The seat frame of a folding deck chair needs a cross member near its rear feet, to keep the two side rails parallel. The rails' inner faces are 434 mm apart. Each has a round-ended mortise, 32 mm long in the rail's direction, 10 mm wide and 18 mm deep, centred on the rail's 40 mm width. A 6.1 mm peg hole crosses it at mid-length, 8 mm from the inner face and square to the mortise's long side.

A loose bar is carried across the rails' upper edges when the chair is set, so stay at least 5 mm below those edges. The rails end 42 mm behind the mortise's centre; don't stick out past them.

A sideways shove on the chair puts about 12 Nm into each joint, in the plane of the frame. It lives outdoors, close to wet grass. Quantity: 1,000 a year.

The shove tries to turn the frame into a parallelogram, so the member should be wide along the rails and can be thin across them. I make it a flat teak board, 40 x 16 mm. Its upper face then lies 12 mm below the rails' edges, and its rear edge is 22 mm short of their ends.

The board is moulded strip, tenoned at both ends. Rounded tenons, 31.9 x 9.9 mm, fit the mortises with room for a film of epoxy; they are 17 mm long, which leaves 1 mm at the bottom for what is squeezed out. At the shoulder, 12 Nm gives about 9 MPa in the tenon, small beside teak's 97.

The board is larger than the tenon all round, by 4 mm at the edges and 3 mm on the faces. These shoulders set the frame's width and cover the mortises. Each tenon is cross-drilled 6.1 mm for a peg, and the board's long edges are rounded to 4 mm.

The part in OpenSCAD (millimetres):

```openscad
// Rear stretcher.

$fn = 96;

EASE = 4;
SEAT_X = 217;
GLUE = 0.1;
BOARD_WIDE = 40;
BOARD_T = 16;
SOCKET_DEEP = 18;
MORTISE_LONG = 32;
MORTISE_WIDE = 10;
TENON_LONG = SOCKET_DEEP - 1;  // spare glue goes to the bottom
LEAD_IN = 1;
PEG_D = 6;
PEG_AT = 8;
PEG_HOLE = PEG_D + GLUE;
half = SEAT_X;

module slot(long, wide) {
    hull()
        for (side = [-1, 1])
            translate([side * (long - wide) / 2, 0])
                circle(d = wide);
}

// One bar through the board, with a lead-in at both ends
module tenons() {
    long = MORTISE_LONG - GLUE;
    wide = MORTISE_WIDE - GLUE;
    reach = half + TENON_LONG;

    rotate([90, 0, 90])
        hull() {
            linear_extrude(2 * (reach - LEAD_IN), center = true)
                slot(long, wide);
            linear_extrude(2 * reach, center = true)
                slot(long - 2 * LEAD_IN, wide - 2 * LEAD_IN);
        }
}

module board() {
    difference() {
        union() {
            rotate([90, 0, 90])
                linear_extrude(2 * half, center = true)
                    offset(r = EASE)
                        square([BOARD_WIDE - 2 * EASE, BOARD_T - 2 * EASE], center = true);
            tenons();
        }
        for (x = [-half - PEG_AT, half + PEG_AT])
            translate([x, 0, 0])
                cylinder(d = PEG_HOLE, h = BOARD_T, center = true);
    }
}

board();
```
